Design the patient-end connector of an infusion line: a tapered cone inside a fixed, threaded collar. Datum: the collar's rim.

The cone fits catheter hubs with a 6% socket, 4.243 to 4.343 mm at the mouth. Its tip measures 3.925 to 4.027 mm and stands 2.1 to 3.2 mm beyond the rim. The hub enters the collar. The lock thread there is 8.0 mm at its major diameter, two-start, 2.4 mm pitch; draw its bore plain.

A push-on cap grips the collar's outside with ribs 9.9 mm across at the rim and needs 0.2 mm of press. Its 12.3 mm skirt reaches 4.55 mm behind the rim.

A clear PVC tube, 2.7 mm outside, 1.5 mm bore, enters from behind and must hold 15 N. Gloved fingers apply 100 N mm. Liquid reaches 2 bar; bubbles must show. Use: 5 to 40 °C, alcohol wipes. Quantity: 20 million a year.

The lock thread calls for an unscrewing core in the mould, which settles much of the shape. It forms the cone as well as the collar's bore, so no parting line crosses the seal. A ring of 32 teeth, 0.45 mm deep, keeps the moulding from turning with it. The teeth end 4.9 mm behind the rim, clear of the cap's skirt.

The material is clear ABS (MABS), injection moulded: it shows bubbles and takes a solvent bond to PVC. The tube seat is 10.5 mm deep and narrows from 2.68 to 2.5 mm, so it grips all the way.

The cone is 3.96 mm at its tip and stands 2.2 mm out. In the widest hub it wedges (4.343 − 3.96) / 0.06 = 6.4 mm deep, so the hub enters 4.2 mm of the 6.2 mm collar and cannot bottom first. The collar is 10.1 mm outside at the rim, for the cap's press.

Four fins, 7.8 to 10.2 mm across, give the fingers their lever.

CAD program (build123d, mm):

```python
"""Male connector. Z = 0 is the tube's end and +Z points to the cone's tip; the collar's rim, the brief's datum, lies at Z = 21."""

from math import radians, tan
from build123d import *

BORE_D = 1.5
TAPER = 0.06
THREAD_D = 8
CONE_TIP_D, CONE_PROUD = 3.96, 2.2  # male cone
SLOPE = tan(radians(1))  # draft
EDGE_R = 0.3
LEAD_IN = 0.5  # chamfer in the mouths
STEM_D = 4.8
SOCKET_D, SOCKET_SLOPE = 2.68, tan(radians(0.5))  # seat of the solvent bond: it grips the soft tube from mouth to shoulder
GRIP_LENGTH, GRIP_ROOT_D, MALE_SOCKET = 13.3, 5.1, 10.5
FIN_ROWS = [(0, 7.8, 1), (8, 9.6, 1.2), (GRIP_LENGTH, 10.2, 1.35)]  # station, span, thickness
RING_D, RING_THICK = 11.6, 1.5
TEETH, TOOTH_LENGTH, TOOTH_DEPTH, TOOTH_SLOPE = 32, 1.3, 0.45, tan(radians(3))
COLLAR_D, COLLAR_LENGTH = 10.1, 6.2
TIP_BORE_D = 1.9
COLLAR_START = GRIP_LENGTH + RING_THICK
COLLAR_RIM = COLLAR_START + COLLAR_LENGTH
TIP = COLLAR_RIM + CONE_PROUD


def corners(sketch, *points):
    """The vertices of a half section that lie at these points."""
    return [sketch.vertices().sort_by_distance(point)[0] for point in points]


def tube_socket(depth):
    """Half section of the seat for the tube, from its lead-in to its shoulder."""
    shoulder_r = SOCKET_D / 2 - (depth - LEAD_IN) * SOCKET_SLOPE
    return [(0, 0), (SOCKET_D / 2 + LEAD_IN, 0), (SOCKET_D / 2, LEAD_IN), (shoulder_r, depth), (BORE_D / 2, depth)]


with BuildPart() as male:
    # Stem, ring, Luer cone, and the collar with its lock thread left plain
    ring = [(GRIP_ROOT_D / 2, GRIP_LENGTH), (RING_D / 2 - RING_THICK * SLOPE, GRIP_LENGTH)]
    cone = [(THREAD_D / 2, COLLAR_START), ((CONE_TIP_D + TAPER * (TIP - COLLAR_START)) / 2, COLLAR_START), (CONE_TIP_D / 2, TIP)]
    with BuildSketch(Plane.XZ) as section:
        Polygon((0, 0), (STEM_D / 2, 0), *ring, (RING_D / 2, COLLAR_START),
                (COLLAR_D / 2 + COLLAR_LENGTH * SLOPE, COLLAR_START), (COLLAR_D / 2, COLLAR_RIM),
                (THREAD_D / 2 + LEAD_IN, COLLAR_RIM), (THREAD_D / 2, COLLAR_RIM - LEAD_IN), *cone, (0, TIP), align=None)
        fillet(corners(section, *ring, (COLLAR_D / 2, COLLAR_RIM), *cone), EDGE_R)
    revolve(axis=Axis.Z)
    # Four fins, rounded at the tube's end
    for angle in (0, 90):
        for station, span, thick in FIN_ROWS:
            with BuildSketch(Plane.XY.offset(station)):
                SlotOverall(span, thick, rotation=angle)
        loft()
    fillet(male.faces().sort_by(Axis.Z)[0].edges(), EDGE_R)
    # Serrations, which keep it from turning with the core that forms the thread
    with BuildPart():
        for rise in (0, TOOTH_LENGTH):
            tip_r = RING_D / 2 - rise * TOOTH_SLOPE
            with BuildSketch(Plane.XY.offset(COLLAR_START + rise)):
                Polygon(*[Vector(tip_r - k % 2 * TOOTH_DEPTH, 0).rotate(Axis.Z, k * 180 / TEETH) for k in range(2 * TEETH)], align=None)
        loft()
        Cylinder(COLLAR_D / 2, 2 * TIP, mode=Mode.SUBTRACT)
    # Tube socket and bore
    with BuildSketch(Plane.XZ):
        Polygon(*tube_socket(MALE_SOCKET), (TIP_BORE_D / 2, TIP), (0, TIP), align=None)
    revolve(axis=Axis.Z, mode=Mode.SUBTRACT)

result = male.part
```
